We need 1,500 bodies a year for the first wrist joint of a robot arm, where every gram hangs at the arm's end. From the point where the joint's axis z crosses the forearm's axis x: an output bearing 74.94 mm across seats upward at z = −68.3, and a motor foot 71.5 mm across stands at z = −62.3, joined by eight M3 screws on a 66 mm circle and a 3 mm dowel at x = −33. A 60 mm collar passes between them. The motor's 73 mm rear plate lies at z = −3 to 2, and the motor enters from the cap's end. The cap's gasket lies on a plane through z = 33 that rises 14° toward +x. The forearm's flange, 74.94 mm across, meets the port at x = 42 with ten M3 screws on a 65 mm circle, and four thin wires pass there. The flange's keyholes pass the screws' heads and a twist seats it; an M2.5 screw from the +z side, at x = 44.2, then locates it. Rubber bands seal on the body's 80 mm end faces at z = −73.3 and x = 46.5. The drive loads it with peaks of 70 N m, and the brake with up to 55 N m.

Low mass and a deep, thin-walled barrel point to pressure die casting in A380, with machining only at the output end, ledge, port and holes.

The outside is 82 mm, stepping to 80 mm at the output. The wall is 3.2 mm at the rim. The core pulls out toward the cap with 1° of draft, so over some 94 mm the wall grows to about 4.8 mm, and the bore at the ledge is still 72.3 mm: just enough for the 71.5 mm motor foot. That fit sets the outside diameter.

The ledge is 6 mm thick with a 61 mm bore around the collar. Around the bearing the nose keeps 2.5 mm of metal.

In the port, a 75 mm socket 4.5 mm deep centres the forearm. Spokes 6.6 mm thick hold the M3 threads, pockets with 2° of draft lighten the rest, and a 12 mm wide slot brings the wires into the barrel.

The part in FreeCAD (millimetres):

```python
"""Long wrist housing."""

import FreeCAD as App
import Part
from FreeCAD import Vector
from math import cos, hypot, radians, sin, sqrt, tan

WRIST_1_OFFSET = 127.8
PITCH = {2: 0.4, 2.5: 0.45, 3: 0.5, 4: 0.7, 5: 0.8, 6: 1, 8: 1.25}
CLEAR = {2: 2.4, 2.5: 2.9, 3: 3.4, 4: 4.5, 5: 5.5, 6: 6.6, 8: 9, 10: 11}
COUNTERBORE = {2.5: 5, 3: 6, 4: 7.5, 5: 9.5, 6: 11, 8: 14}
WASHER = {3: (6, 0.5), 5: (10, 1), 6: (12, 1.6)}  # ISO 10673, captive on the coupling screws: 160 MPa on the keyholes' edges
DRILL_POINT = 0.3  # in drill diameters
DOWEL_GRIP = 0.02
RIM_SLANT = 14
CORE_DRAFT = 1
POCKET_DRAFT = 2
CREASE_RUN = 2.5  # length of the 1 mm step from nose to barrel
COUPLING_ANGLES = [a for a in range(0, 360, 30) if a % 180]
LOCATING_M = 2.5
SPOT_FACE = 0.1
RUN_GAP = 0.5
LEDGE_STOCK = 1
LEDGE_CUT = 3

X, Y, Z = Vector(1, 0, 0), Vector(0, 1, 0), Vector(0, 0, 1)


class Wrist:
    """J5. A module's origin is where its axis (z, toward the cap) meets that of its side port (x)."""
    barrel_d, neck_d, wall, blend_r = 82, 80, 3.2, 2.5
    port_x, top_z, rim_z, band_w = 46.5, 58, 33, 8
    crease, swoop = 1, 14
    flange_d, flange_t, sunk, proud, locating_z = 75, 5, 4.5, 2, 2.2
    coupling_pcd, coupling_m, coupling_l = 65, 3, 10
    rib, hub_ring_r, mid_ring_r, pocket_r = 3, 15, 27, 1.4
    ledge_bore, ledge_t, mount_pcd, mount_m, mount_n = 61, 6, 66, 3, 8
    foot_d, bearing_t, dowel_d = 71.5, 7, 3


class Wrist1(Wrist):
    """J4: the wrist drive in a longer barrel."""
    out = WRIST_1_OFFSET - Wrist.port_x  # down to the face of the next port


def z_nose(m): return m.sunk + m.band_w


def z_bearing(m): return z_nose(m) - m.proud


def z_origin(m): return m.sunk + m.out


def port_floor(m): return m.port_x - m.sunk


def coupling_depth(m): return m.coupling_l - WASHER[m.coupling_m][1] - m.flange_t + 1.6 * PITCH[m.coupling_m]


def polar(r, angle):
    return Vector(r * cos(radians(angle)), r * sin(radians(angle)), 0)


def circle_of(pcd, count, start=0):
    return [polar(pcd / 2, start + 360 * i / count) for i in range(count)]


def half_section(corners):
    """The face that a round piece is revolved from, with corners (r, z)."""
    points = [Vector(r, 0, z) for r, z in corners]
    return Part.Face(Part.makePolygon(points + points[:1]))


def tapped_hole(d, depth, point=DRILL_POINT):
    """A blind thread from z = 0 downward, with the tap drill's run-on and point."""
    core, bottom = (d - PITCH[d]) / 2, -depth - 1.6 * PITCH[d]
    profile = half_section([(0, 0), (d / 2, 0), (d / 2, -depth), (core, -depth), (core, bottom), (0, bottom - 2 * core * point)])
    return profile.revolve(Vector(), Z, 360)


def coupling_socket(m):
    """What is machined out of a port to take a keyhole flange: pilot bore, ten threads, and the locating screw's thread at +x. z = 0 is the floor."""
    r = m.flange_d / 2
    bore = half_section([(0, 0), (r, 0), (r, m.sunk - 0.3), (r + 0.3, m.sunk), (0, m.sunk)]).revolve(Vector(), Z, 360)
    thread = tapped_hole(m.coupling_m, coupling_depth(m))
    cuts = [thread.translated(polar(m.coupling_pcd / 2, a)) for a in COUPLING_ANGLES]
    cuts.append(Part.makeCylinder(LOCATING_M / 2, 5, Vector(r - 1, 0, m.locating_z), X))
    cuts.append(Part.makeCylinder(COUNTERBORE[LOCATING_M] / 2, 4, Vector(m.neck_d / 2 - SPOT_FACE, 0, m.locating_z), X))
    socket = bore.multiFuse(cuts)
    return socket.transformed(port_plane(m).toMatrix())


def port_plane(m):
    """The port's floor: x along the barrel, z out of the port."""
    return App.Placement(Vector(port_floor(m), 0, 0), App.Rotation(Vector(1, 0, 1), 180))


def rim_plane(m):
    return App.Placement(Vector(0, 0, m.rim_z), App.Rotation(Y, -RIM_SLANT))


def housing_skin(m):
    """The solid T: barrel, slimmer nose below a curved crease, side port and slanted rim."""
    r, neck, nose = m.barrel_d / 2, m.neck_d / 2, m.band_w - m.out
    crease = nose + m.crease
    ellipses = []
    for z in (crease - 0.5, crease + m.swoop + 2 * CREASE_RUN):
        ellipse = Part.Ellipse(Vector(0, 0, z), neck + (z - crease) / CREASE_RUN, neck + (z - crease - m.swoop) / CREASE_RUN)
        ellipses.append(Part.Wire([ellipse.toShape()]))
    skin = Part.makeLoft(ellipses, True)
    top = max(skin.Faces, key=lambda face: face.CenterOfMass.z)
    skin = skin.fuse(top.extrude(Vector(0, 0, m.out + m.top_z)))
    skin = skin.common(Part.makeCylinder(r, 4 * m.out, Vector(0, 0, -2 * m.out)))
    skin = skin.fuse(Part.makeCylinder(neck, m.out, Vector(0, 0, nose)))
    skin = skin.rotated(Vector(), Z, 180)  # turns the seams away from the port
    skin = skin.fuse(Part.makeCylinder(neck, m.port_x).rotated(Vector(), Y, 90))
    above = Part.makeBox(4 * r, 4 * r, 4 * r, Vector(-2 * r, -2 * r, 0))
    return skin.cut(above.transformed(rim_plane(m).toMatrix()))


def crotch(body, m):
    """The edges where the side port meets the barrel."""
    on_both = lambda p: abs(hypot(p.x, p.y) - m.barrel_d / 2) + abs(hypot(p.y, p.z) - m.neck_d / 2) < 0.01
    return [e for e in body.Edges if on_both(e.valueAt(0.6 * e.FirstParameter + 0.4 * e.LastParameter))]


def sector(r0, r1, rib, corner, span=30):
    """The outline of the pocket between two rings and two spokes, span degrees apart."""
    along, across = polar(1, span / 2), polar(1, span / 2 - 90)
    inset = rib / 2 + corner
    rounds = []
    for r, to_centre in ((r0, r0 + corner), (r1, r1 - corner)):
        centre = along * sqrt(to_centre ** 2 - inset ** 2) + across * inset
        on_ring = centre * (r / to_centre)
        on_spoke = centre - across * corner
        middle = centre + (on_ring + on_spoke - centre * 2).normalize() * corner
        rounds.append((on_ring, middle, on_spoke))
    (a, b, c), (f, e, d) = rounds
    low = lambda p: Vector(p.x, -p.y, 0)
    return Part.Wire([
        Part.Arc(a, b, c).toShape(),
        Part.LineSegment(c, d).toShape(),
        Part.Arc(d, e, f).toShape(),
        Part.Arc(f, Vector(r1, 0, 0), low(f)).toShape(),
        Part.Arc(low(f), low(e), low(d)).toShape(),
        Part.LineSegment(low(d), low(c)).toShape(),
        Part.Arc(low(c), low(b), low(a)).toShape(),
        Part.Arc(low(a), Vector(r0, 0, 0), a).toShape(),
    ])


def slot(length, r):
    """The outline of a slot along x, from the centre of one end at the origin to that of the other."""
    return Part.Wire([
        Part.LineSegment(Vector(0, -r, 0), Vector(length, -r, 0)).toShape(),
        Part.Arc(Vector(length, -r, 0), Vector(length + r, 0, 0), Vector(length, r, 0)).toShape(),
        Part.LineSegment(Vector(length, r, 0), Vector(0, r, 0)).toShape(),
        Part.Arc(Vector(0, r, 0), Vector(-r, 0, 0), Vector(0, -r, 0)).toShape(),
    ])


def drafted(outline, depth):
    """A pocket from z = 0 upward that narrows by its draft; outline(inset) draws its section."""
    inset = depth * tan(radians(POCKET_DRAFT))
    return Part.makeLoft([outline(0), outline(inset).translated(Vector(0, 0, depth))], True, True)


def port_pockets(m):
    """The pockets of the wheel-like side port, down to the barrel's wall, and the wire opening through it."""
    depth = port_floor(m) - 0.2 * m.barrel_d
    width, reach = 0.8 * m.hub_ring_r, m.mid_ring_r - m.rib / 2
    inner = drafted(lambda i: sector(m.hub_ring_r + m.rib / 2 + i, reach - i, m.rib + 2 * i, m.pocket_r - i), 0.7 * depth)
    outer = drafted(lambda i: sector(reach + m.rib + i, m.flange_d / 2 - 1.5 - i, 2.2 * m.coupling_m + 2 * i, m.pocket_r - i), depth)
    hub_r = m.hub_ring_r - m.rib / 2
    pockets = [inner.rotated(Vector(), Z, 45 + 30 * i) for i in range(10)]
    pockets += [outer.rotated(Vector(), Z, 15 + 30 * i) for i in range(12)]
    pockets.append(Part.makeCone(hub_r, hub_r - depth * tan(radians(POCKET_DRAFT)), depth))
    barrel = Part.makeCylinder(m.barrel_d / 2 - 0.3, 2 * m.barrel_d, Vector(-m.barrel_d, 0, port_floor(m)), X)
    pockets = Part.makeCompound(pockets).cut(barrel)
    pockets = pockets.fuse(drafted(lambda i: slot(reach - width / 2, width / 2 - i), 0.6 * depth))
    inward = port_plane(m) * App.Placement(Vector(), App.Rotation(X, 180))
    return pockets.transformed(inward.toMatrix())


def housing_room(m):
    """The drafted inside of the barrel, down to the ledge that carries motor and output bearing, and the bearing's seat below it."""
    nose, seat = m.band_w - m.out, z_bearing(m) + m.bearing_t - z_origin(m)
    ledge, bore = seat + m.ledge_t + LEDGE_STOCK, m.flange_d / 2
    inside = lambda z: m.barrel_d / 2 - m.wall + (z - m.rim_z) * tan(radians(CORE_DRAFT))
    room = half_section([(0, nose - 5), (bore, nose - 5), (bore, seat), (m.ledge_bore / 2, seat), (m.ledge_bore / 2, ledge),
                         (inside(ledge), ledge), (inside(m.top_z), m.top_z), (0, m.top_z)]).revolve(Vector(), Z, 360)
    corner = [e for e in room.Edges if isinstance(e.Curve, Part.Circle) and abs(e.Curve.Radius - inside(ledge)) < 1e-4]
    return room.makeFillet(1.5, corner)


def mount_holes(m):
    return circle_of(m.mount_pcd, m.mount_n, 180 / m.mount_n)


def ledge_dowel(m):
    return polar(m.mount_pcd / 2, 180)


m = Wrist1

nose, seat = m.band_w - m.out, z_bearing(m) + m.bearing_t - z_origin(m)
part = housing_skin(m)
part = part.makeFillet(m.blend_r, crotch(part, m))
part = part.cut(housing_room(m))
part = part.cut(Part.makeCone(m.flange_d / 2 + 0.3, m.flange_d / 2 - 1, 1.3, Vector(0, 0, nose)))
for p in mount_holes(m):
    part = part.cut(Part.makeCylinder(CLEAR[m.mount_m] / 2, m.ledge_t, p + Vector(0, 0, seat)))
part = part.cut(Part.makeCylinder((m.dowel_d - DOWEL_GRIP) / 2, m.ledge_t, ledge_dowel(m) + Vector(0, 0, seat)))
# the motor case stands on this face, and sheds its heat through it
part = part.cut(Part.makeCylinder((m.foot_d + RUN_GAP) / 2, LEDGE_CUT, Vector(0, 0, seat + m.ledge_t)))
part = part.cut(coupling_socket(m))
part = part.cut(port_pockets(m))

result = part
Part.show(result)
```
